Two side plates hang a flipping tool plate under a square air cylinder, one on each side. One piece must serve both sides.

Datum: the cylinder's top face and axis; forward is toward the tool.
- Cylinder: 44 mm square, 110 high. M4 threads 19 and 71 mm down, 17 to the front and back. Air fittings of 10 mm stand out 91 mm down, 8 to the front and back. A wider block sits on top.
- Pivot: a 10 mm pin, 173 mm down, 13 forward.
- The tool plate is L-shaped. Its upright's inner face is 20 mm in front of the pivot; its floor's is 30 mm below and reaches 24 mm behind. With 0.1 mm of play to each side plate, a 5.5 mm radius joins the floor to its lugs. It turns 90 degrees, so that the upright ends up underneath and the floor behind.
- One side carries a small valve on an M4 screw, 43 mm down on the axis.
- Load on each: 500 N at the pivot, and 35 N sideways.
- 600 a year.

The shape follows from what turns round it. The cheek is milled from 8 mm 6061 plate and anodised black.

Beside the cylinder it is 46 mm wide, down to about 100 mm below the datum. From there, the rear edge slopes inward, because the tool plate's floor swings up to 17 mm behind the axis. A straight edge 22 mm back would be hit; the slope clears it by nearly 7 mm, and the radius at its lugs by about 2.5 mm while the tool plate hangs midway. Pushed 0.1 mm over against a cheek, the radius comes 1 mm nearer to the cheek's rear edge at the end of the turn, which leaves 1.4 mm. That is why the slope's upper corner lies as high as 103 mm below the datum: at 118 mm, the edge would stand 0.6 mm too far out and catch the radius.

The pivot bore is reamed to 10 mm, with 11 mm from its centre to the front and bottom edges. Pin pressure is 500 N on 10 x 8 mm, or 6 MPa.

Four 4.5 mm holes take the cylinder's screws, and two of 11 mm let the air fittings through. The plate is flat and every hole goes right through, so the same piece fits either side.

Sideways, 35 N can push a cheek off the cylinder below its lower screws. It is weakest across the two 11 mm holes, 82 mm above the pivot: 2.9 N m on about 256 mm³ is 11 MPa.

The part in build123d (millimetres):

```python
"""Wrist cheek. The origin is midway through the plate's thickness, 26 mm straight to the side of the cylinder's axis and 37 mm above its top face; forward is -Y, and up is +Z."""

import math
from build123d import *

def both(size, centre=0):
    return centre - size, centre + size


def grid(us, vs):
    return [(u, v) for u in us for v in vs]


CLEAR = {3: 3.4, 4: 4.5, 5: 5.5, 6: 6.6, 8: 9, 10: 11, 16: 17.5}
ARM_FOOT_Y = (-24, 20)
HEAD_H = 37
WRIST_HALF = 22
WRIST_CHEEK_T = 8
WRIST_CHEEK_SCREWS, WRIST_PORTS, THROTTLE_Z = grid(both(17), (-56, -108)), grid(both(8), (-128,)), -80
PIVOT = (-13, -210)
PIVOT_D = 10
ADD = Mode.ADD
CUT = Mode.SUBTRACT


def across(axis, level):
    return {"X": Plane.YZ.offset(level), "Y": Plane.XZ.offset(-level), "Z": Plane.XY.offset(level)}[axis]


def outline(corners):
    with BuildSketch() as sketch:
        with BuildLine():
            Polyline(*(corner[:2] for corner in corners), close=True)
        make_face()
        for radius in sorted({corner[2] for corner in corners if corner[2:] and corner[2]}):
            fillet([v for v in sketch.vertices() if any(c[2:] == (radius,) and math.dist(c[:2], (v.X, v.Y)) < 1e-4 for c in corners)], radius)
    return sketch.sketch


def prism(axis, corners, limits, mode=ADD):
    """An outline, extruded along an axis between two limits."""
    extrude(across(axis, sum(limits) / 2) * outline(corners), abs(limits[1] - limits[0]) / 2, both=True, mode=mode)


def rounds(axis, points, d, limits, mode=ADD):
    with Locations(across(axis, sum(limits) / 2)), Locations(*points):
        Cylinder(d / 2, abs(limits[1] - limits[0]), mode=mode)


def holes(axis, points, d, limits):
    rounds(axis, points, d, limits, CUT)


def lead_in(axis, points, d, face, depth):
    """A 45 degree chamfer at the mouth of bores."""
    radii = (d / 2 + abs(depth), d / 2)[:: 1 if (depth > 0) == (axis != "Y") else -1]
    with Locations(across(axis, face + depth / 2)), Locations(*points):
        Cone(*radii, abs(depth), mode=CUT)


def reamed(axis, points, d, limits):
    """Through holes H7, with a lead-in at each end."""
    holes(axis, points, d, limits)
    lead_in(axis, points, d, min(limits), 0.3)
    lead_in(axis, points, d, max(limits), -0.3)


through, low = both(WRIST_CHEEK_T / 2), PIVOT[1] - 11
with BuildPart() as cheek:
    prism("X", [(ARM_FOOT_Y[0], -HEAD_H), (ARM_FOOT_Y[0], low, 11), (1, low, 11), (WRIST_HALF, -140, 20), (WRIST_HALF, -HEAD_H)], through)
    holes("X", WRIST_CHEEK_SCREWS, CLEAR[4], through)
    holes("X", WRIST_PORTS, 11, through)
    holes("X", [(0, THROTTLE_Z)], 4, through)
    reamed("X", [PIVOT], PIVOT_D, through)

result = cheek.part
```
